- Closes the bonnet wall of a vacuum chamber and carries a valve actuator behind it. 400 a year.
- Chamber side, from the centre: eight M8 bolts at x ±35 and ±100, z ±16; 8 mm dowels at x ±100; coding pin at z -16. O-rings in the wall surround two 34 mm openings at x ±62.5 and seal on this part.
- Two collars enter from behind at x ±62.5: nose 32.92 mm, rim 44 mm across and 4 mm thick, a 2 mm O-ring under the rim. A flat plate behind holds the rims down.
- Four M6 screws from behind at x ±22.5, z ±15 reach 8 mm in and pull up to 2.2 kN each. Two 5 mm dowels at x ±32 reach 7.5 mm in.
- Vacuum to 1e-8 mbar in front, baked at 150 °C. Height at most 55 mm.

The front must seal at 1e-8 mbar after baking, so I use 316L, milled, lapped on the front and electropolished. The plate is 219 x 48 x 16 mm.

The thickness leaves room for the M6 holes. They take 11.5 mm of thread and 13.5 mm of drilling, and I keep them blind. That leaves 2.5 mm of metal round the hole's end and 1 mm under the point of a 118° drill, which goes 1.5 mm deeper. This skin carries no load.

Each collar gets a 33 mm bore, a 44.5 mm seat 4 mm deep that brings its rim flush with the back, and a 38.4 mm step 1.5 mm deeper that squeezes the 2 mm cord by 25%. Collar bores, seats and dowel holes are all cut from the back in one set-up, so the shafts line up with the actuator. The outer bolt holes have 14 mm counterbores, 6 mm deep. The front edges of outline and bolt holes are broken 0.5 mm.

The part in CadQuery (millimetres):

```python
"""Flange."""

import cadquery as cq

flange_w, height, flange_t, flange_r, edge_break = 219, 48, 16, 3, 0.5
axes = (-62.5, 62.5)
bolt_d, bolt_z, inner_bolt_x, outer_bolt_x, locator_d = 8.5, 16, 35, 100, 8
bolt_seat_d, bolt_seat_depth = 14, 6
coding_hole = (0, -bolt_z)  # a third pin on the chamber lets the flange on one way round only
tie_d = 6
tie_thread = 11.5
tie_drill = 13.5
ties = [(x, z) for x in (-22.5, 22.5) for z in (-15, 15)]
dowel_d = 5
dowel_depth = 8
dowel_spare = 1.5
dowels = [(-32, 0), (32, 0)]
collar_d = 33
rim_t = 4
rim_seat_d = 44.5
collar_gland_d, gland_depth = 38.4, 1.5  # a 2 mm cord squeezed 25%
inner_bolts, outer_bolts = ([(i * x, j * bolt_z) for i in (-1, 1) for j in (-1, 1)] for x in (inner_bolt_x, outer_bolt_x))
flange_holes = sorted(inner_bolts + outer_bolts + [coding_hole])
locators = [(-outer_bolt_x, 0), (outer_bolt_x, 0)]
bores = [(x, 0) for x in axes]
tap_drill = {3: 2.5, 4: 3.3, 5: 4.2, 6: 5, 8: 6.8}
ream_stock = 0.2


def across(y):
    """The plane at y behind the front face: sketches in (x, z), its normal towards the chamber."""
    return cq.Workplane("XZ", origin=(0, y, 0))


flange = (
    across(flange_t)
    .rect(flange_w, height)
    .extrude(flange_t)
    .edges("|Y")
    .fillet(flange_r)
    # M8 bolts into the chamber wall, and its coding pin
    .pushPoints(flange_holes)
    .circle(bolt_d / 2)
    .cutBlind(flange_t)
    # the chamber's 8 mm dowels
    .pushPoints(locators)
    .circle(locator_d / 2)
    .cutBlind(flange_t)
    .faces("<Y")
    .edges()
    .chamfer(edge_break)
    .pushPoints(outer_bolts)
    .circle(bolt_seat_d / 2)
    .cutBlind(bolt_seat_depth)
    .pushPoints(bores)
    .circle(collar_d / 2)
    .cutBlind(flange_t)
    .pushPoints(bores)
    .circle(collar_gland_d / 2)
    .cutBlind(rim_t + gland_depth)
    .pushPoints(bores)
    .circle(rim_seat_d / 2)
    .cutBlind(rim_t)
    .pushPoints(dowels)
    .circle(dowel_d / 2)
    .cutBlind(dowel_depth)
    .pushPoints(dowels)
    .circle((dowel_d - ream_stock) / 2)
    .cutBlind(dowel_depth + dowel_spare)
    .pushPoints(ties)
    .circle(tie_d / 2)
    .cutBlind(tie_thread)
    .pushPoints(ties)
    .circle(tap_drill[tie_d] / 2)
    .cutBlind(tie_drill)
)

result = flange
```
